One shaft design is to serve both ends of two belt axes: the driven end and the idler end with its encoder.

Datum: the face of the axis plate, z toward the belt.
- Two 608 bearings (8 x 22 x 7, inner ring 12.5 across) sit at z -26 to -19 and -14.2 to -7.2. Their inner rings must not creep.
- Belt pulley, bore 8: z -3.75 to 22.75, M4 set screw at 0.25, belt middle at 13.5.
- Tail end: either a toothed wheel, bore 8, z -57.25 to -30.75, set screw at -53.25; or an encoder hub, bore 8, z -58.5 to -29, M4 set screw at -33.
- Peak belt load: 360 N across the idler's shaft; 280 N and 1.7 N m of torque at the driven one.
- Top speed 200 rpm. Dry indoor air.

We need 240 a year.

The belt overhangs the front bearing by 24.2 mm. Bending there is 360 x 24.2 = 8,710 N mm, or 8,710 / 50.3 = 173 MPa on 8 mm diameter. Stainless 303 yields at about 240 MPa, turns well and needs no coating that would spoil the fits. Its life under repeated peaks is to be tested.

An 11 mm collar fills the 4.8 mm between the bearings. Each ring is pressed against it from its own end, and the collar stays within the 12.5 mm inner rings, so it does not rub the seals.

The bearing seats are 8.005 mm for a light press. The ends are 7.98 mm, so pulleys and encoder slip on by hand and the bearings pass over them freely.

Flats 0.5 mm deep lie under both pulley set screws. They take the torque, and the screws' burrs do not jam the bores when a pulley comes off. The flats are milled after turning.

The encoder's set screw at z -33 has a third flat, 0.5 mm deep, from z -37.75 to -28.25, on the same side as the others. On the round shaft the screw's burr could jam the hub, which has only 0.02 mm of play. The hub is turned until its screw faces the flat.

CAD program (OpenSCAD, mm):

```openscad
// Pulley shaft.

$fn = 96;

LEAD_IN = 0.5;
PLATE_T = 16;  // frame plate and beam
HUB_H = 8;
PULLEY_W = 16.5;
FLANGE_T = 1;
PULLEY_MID = HUB_H + FLANGE_T + PULLEY_W / 2;
BELT_Z = 13.5;
REDUCTION_Z = -40;
SHAFT_D = 8;
SHAFT_ENDS = [-57, 22];
SHAFT_COLLAR = 11;
SHAFT_PRESS = 0.005;  // k6 seats
ENCODER_SCREW_Z = -33;
// for the set screws
FLAT = 0.5;
FLAT_W = 9.5;
FLATS = [BELT_Z - PULLEY_MID + HUB_H / 2, REDUCTION_Z - PULLEY_MID + HUB_H / 2, ENCODER_SCREW_Z];
BEARING_608 = [8, 12.5, 22, 7];
HOUSING_T = 10;
HOUSING_BORE = 19;
END_PLAY = 0.2;
HOUSING_BACK = -PLATE_T - HOUSING_T;
BEARING_Z = [HOUSING_BACK, HOUSING_BACK + HOUSING_BORE - END_PLAY - BEARING_608[3]];

// A body of revolution about z from [diameter, z] corners.
module turned(profile) {
    rotate_extrude()
        polygon([for (p = profile) [p[0] / 2, p[1]]]);
}

module shaft_flat(z) {
    translate([SHAFT_D / 2 - FLAT, -SHAFT_D / 2, z - FLAT_W / 2])
        cube([SHAFT_D / 2 + FLAT, SHAFT_D, FLAT_W]);
}

// The bearings are pressed on either side of the collar; the pulleys slip over the ends.
function pulley_shaft_profile() =
    let (
        end = SHAFT_D - 0.02,
        fit = SHAFT_D + SHAFT_PRESS,
        width = BEARING_608[3],
        low = SHAFT_ENDS[0],
        high = SHAFT_ENDS[1],
        rear = BEARING_Z[0],
        front = BEARING_Z[1]
    )
    [
        [end - 2 * LEAD_IN, low],
        [end, low + LEAD_IN],
        [end, rear - 1],
        [fit, rear],
        [fit, rear + width],
        [SHAFT_COLLAR, rear + width],
        [SHAFT_COLLAR, front],
        [fit, front],
        [fit, front + width],
        [end, front + width + 1],
        [end, high - LEAD_IN],
        [end - 2 * LEAD_IN, high]
    ];

module pulley_shaft() {
    difference() {
        turned(concat([[0, SHAFT_ENDS[0]]], pulley_shaft_profile(), [[0, SHAFT_ENDS[1]]]));
        for (z = FLATS)
            shaft_flat(z);
    }
}

pulley_shaft();
```
